Two jaws of a lifting clamp swing on a hardened hollow pin. Something has to run through that pin and keep a washer on each end, so that the jaws can't slide off.

- Pin: 93.5 mm long, bore 10.2 mm, too hard to deform.
- Washers: 30 mm outside, 10.5 mm bore, 2.5 mm thick, flat against the pin's ends.
- The hoist's load goes through the pin and puts nothing on this piece. It sees only side knocks from the jaws.
- It may stand 10 mm at most above each washer.
- Permanent: it must not come undone on site.
- Outdoors, coated with the clamp's body.
- 3,000 needed a year.

With no share of the hoist's load, this piece can be soft, and soft is what permanent heading needs. I use C10C cold-heading steel, cut from 10 mm rod and headed at both ends in place.

The shank has 0.2 mm of play in the bore, so plain rod slides in. Between the heads it measures 98.5 mm: the pin plus two washers. The washers are therefore clamped to the pin, and the jaws stay free.

Each head is a 21 mm dome, 5 mm high, with a 1.5 mm rim and a 4 mm flat. It covers the washer's 10.5 mm bore by more than 5 mm all round. A head takes about 14.5 mm of rod, or 1.45 diameters, short enough to upset without buckling. A bolt and nut would need locking and could still be removed.

The model, in OpenSCAD:

```openscad
// Pivot rivet. Runs through the suspension pin, with both ends riveted over the washers.

$fn = 96;

PLATE_T = 8;  // levelled coil plate, EN 10051: within 0.3
OUTER_SPAN = 76;  // between the plates of the outer jaw
END_PLAY = 1.5;  // of the outer jaw between the washers
PIN_GRIP = OUTER_SPAN + 2 * PLATE_T + END_PLAY;
RIVET_D = 10;  // the hardened pin can't be upset, so a soft rivet runs through it and forms both heads
PIN_HEAD_D = 21;
PIN_HEAD_RIM = 1.5;
PIN_HEAD_HEIGHT = 5;
PIN_HEAD_DOME_R = 22;
PIN_HEAD_FLAT = 4;
WASHER_T = 2.5;
RIVET_GRIP = PIN_GRIP + 2 * WASHER_T;

ARC_STEPS = 16;

// Half section of a domed head that bears at height z, from its edge to the axis.
module rivet_head(z, d, rim, height, dome_r, flat) {
    start = [d / 2, z + rim];
    end = [flat / 2, z + height];
    chord = end - start;
    outward = [chord.y, -chord.x] / norm(chord);
    centre = (start + end) / 2 - outward * sqrt(pow(dome_r, 2) - pow(norm(chord) / 2, 2));
    a0 = atan2(start.y - centre.y, start.x - centre.x);
    a1 = atan2(end.y - centre.y, end.x - centre.x);

    polygon(concat(
        [[0, z], [d / 2, z], start],
        [for (i = [1 : ARC_STEPS - 1])
            let (a = a0 + (a1 - a0) * i / ARC_STEPS)
            centre + dome_r * [cos(a), sin(a)]],
        [end, [0, z + height]]
    ));
}

face = RIVET_GRIP / 2;

module rivet() {
    // the shank runs on into the heads by the height of their rims
    cylinder(d = RIVET_D, h = RIVET_GRIP + 2 * PIN_HEAD_RIM, center = true);
    for (side = [0, 1])
        mirror([0, 0, side])
            rotate_extrude()
                rivet_head(face, PIN_HEAD_D, PIN_HEAD_RIM, PIN_HEAD_HEIGHT, PIN_HEAD_DOME_R, PIN_HEAD_FLAT);
}

rivet();
```
